- Ties the front and rear frames of a machine stand, at top and bottom. The frames are 499.3 mm apart. A threaded plate, 60.3 mm square and 12.7 mm thick, is welded to each end of this piece.
- Positions are from its middle. Two M12 bolts at ±100 mm, level and at mid-height, join some of these pieces side by side; each bolt has a 19 mm crush sleeve that bears on the far wall.
- On top: an M5 screw for a cable tray 133 mm to the front, and an M8 earthing screw 225 mm to the rear.
- Brackets welded to its sides, 25 mm behind the middle, bring 850 N down. In a crash they bring 3.3 kN along the stand.
- It may be fitted either way round.
- Dry hall; 640 a year.

One piece has to serve every place in the stand, so it carries all the holes and they are symmetrical about the middle. Tray and earthing holes are at both ±133 and ±225 mm, so it can be turned to bring its sleeve openings to the side away from the piece that it is bolted to.

It is 60.3 mm square S235 tube with a 2.5 mm wall, sawn to 474 mm, which is the gap less two end plates. In the crash case 3,300 × 499 / 4 = 412 N m gives about 40 MPa, which leaves room for the tilting that comes with it.

A 2.5 mm wall would crush under an M12 bolt. One wall is therefore opened to 19.5 mm to let the sleeve in, and the other has only a 13.5 mm hole for the sleeve to bear round. The wall is also too thin to tap, so the top holes are sized for M5 and M8 rivet nuts and countersunk to let their heads lie flush.

The model, in CadQuery:

```python
"""Cross tube."""

import cadquery as cq

INCH = 25.4
SIDES = (-1, 1)
CLEAR = {3: 3.4, 4: 4.5, 5: 5.5, 6: 6.6, 8: 9, 10: 11, 12: 13.5, 16: 17.5}
RIVET_NUT = {4: (6, 6.9, 0.5, 10.5, 4.5, 4.7), 5: (7, 7.9, 0.6, 12.5, 5.5, 5.6), 8: (11, 12, 0.6, 17, 8, 9)}  # hole, head, its thickness, length, thread length, neck bore
BAR = 12.7
STAND_W = 620
TUBE, TUBE_R = 2.375 * INCH, 5  # the stock size nearest to 60 square
TUBE_WALL = 2.5
CROSS_L = STAND_W - 2 * TUBE
SECTION_BOLT_PITCH, TOP_SCREW_Y = 200, 225
SECTION_SLEEVE = (0.75 * INCH, 2.8, 19.5)
TRAY_BACK = 100
TRAY_SCREW_Y = 77


def rivet_holes(body, y, thread):
    """Holes in a tube's wall, countersunk so that the rivet nuts' heads lie flush."""
    hole, head, head_t = RIVET_NUT[thread][:3]
    return (
        body.faces(">Z")
        .workplane(origin=(0, 0, 0))
        .pushPoints([(0, side * y) for side in SIDES])
        .cskHole(hole, round(head + 2 * head_t, 1), 90, depth=TUBE_WALL)
    )


def tube_section():
    outer = cq.Sketch().rect(TUBE, TUBE).vertices().fillet(TUBE_R).reset()
    inner = cq.Sketch().rect(TUBE - 2 * TUBE_WALL, TUBE - 2 * TUBE_WALL).vertices().fillet(TUBE_R - TUBE_WALL).reset()
    return outer.face(inner, mode="s")


tube = cq.Workplane("XZ").placeSketch(tube_section()).extrude(CROSS_L / 2 - BAR, both=True)

# section bolts, with their sleeves let into the near wall
tube = (
    tube.faces("<X")
    .workplane(origin=(0, 0, 0))
    .pushPoints([(side * SECTION_BOLT_PITCH / 2, 0) for side in SIDES])
    .cboreHole(CLEAR[12], SECTION_SLEEVE[2], TUBE_WALL)
)

# earthing points
tube = rivet_holes(tube, TOP_SCREW_Y, 8)

# tray screw, either way round
tube = rivet_holes(tube, STAND_W / 2 - TRAY_BACK - TRAY_SCREW_Y, 5)

result = tube
```
